Wanted: the centre piece of a small universal joint in a robot's tool shaft. Measure from the joint's centre.

Four hardened pins, 6 × 14 mm, stand out at right angles in one plane. They are pressed in and must end 17.6 mm from the centre. Their needle bearings sit in two forks and hold them from 11.3 mm outward. Each fork is 21 mm wide inside. Between centre piece and fork goes a plastic thrust washer on each pin, 6.1 × 12 × 1 mm, which must not turn on the centre piece. Leave 0.2 mm of end play in each fork.

The joint passes 15 N m at up to 38°. The worst load is 1.1 kN across a pin, when the shaft's buffers catch a falling platform. Indoors, sometimes splashed. 400 a year.

The pins' seats decide the material. The holes are 5.8 mm deep, and a 0.3 mm lead-in leaves a seat 5.5 mm long. At 1.1 kN, acting about 8.1 mm from the seat's middle, the edge pressure reaches about 330 MPa. I choose 42CrMo4, because aluminium would soon let the pins work loose.

The piece is milled from square bar, 19.8 mm wide and 14 mm thick, and nickel plated against rust. Each side gets its washer's recess and its pin's hole in one program, so the two are concentric.

The recess is 0.5 mm deep and 11.91 mm wide, so it grips the 12 mm washer. Its floor is 9.4 mm from the centre: with the washers on, the width is 20.8 mm, which gives the 0.2 mm of play. The holes are 5.98 mm for a press fit and stop 3.6 mm from the centre. Each pin is pressed against that floor and ends at 17.6 mm, and neighbouring holes don't meet.

The model, in CadQuery:

```python
"""Cross. A block for four pressed trunnions, each with a recess for its thrust washer."""

import cadquery as cq

GRIP = 0.02
EAR_GAP = 21
NEEDLE = (6, 10, 9)
CROSS_T = 14
CROSS_CORNER = 3
CROSS_PLAY = 0.2
TRUNNION_FLOOR = 3.6
THRUST_WASHER, WASHER_SEAT, WASHER_SINK = (6.1, 12, 1), 11.91, 0.5  # pressed into the cross


def bore(d, floor, top, lead):
    """A hole along +x from floor to top, with a lead-in chamfer."""
    return (
        cq.Workplane("XY")
        .polyline([(floor, 0), (top, 0), (top, d / 2 + lead), (top - lead, d / 2), (floor, d / 2)])
        .close()
        .revolve(360, (0, 0, 0), (1, 0, 0))
    )


WASHER_FLOOR = (EAR_GAP - CROSS_PLAY) / 2 - THRUST_WASHER[2]
CROSS_W = 2 * (WASHER_FLOOR + WASHER_SINK)

cross = cq.Workplane("XY").box(CROSS_W, CROSS_W, CROSS_T).edges("|Z").fillet(CROSS_CORNER)

recess = cq.Workplane("YZ", origin=(WASHER_FLOOR, 0, 0)).circle(WASHER_SEAT / 2).extrude(WASHER_SINK)
trunnion = bore(NEEDLE[0] - GRIP, TRUNNION_FLOOR, WASHER_FLOOR, 0.3)
pocket = recess.union(trunnion)

for k in range(4):
    cross = cross.cut(pocket.rotate((0, 0, 0), (0, 0, 1), 90 * k))

result = cross
```
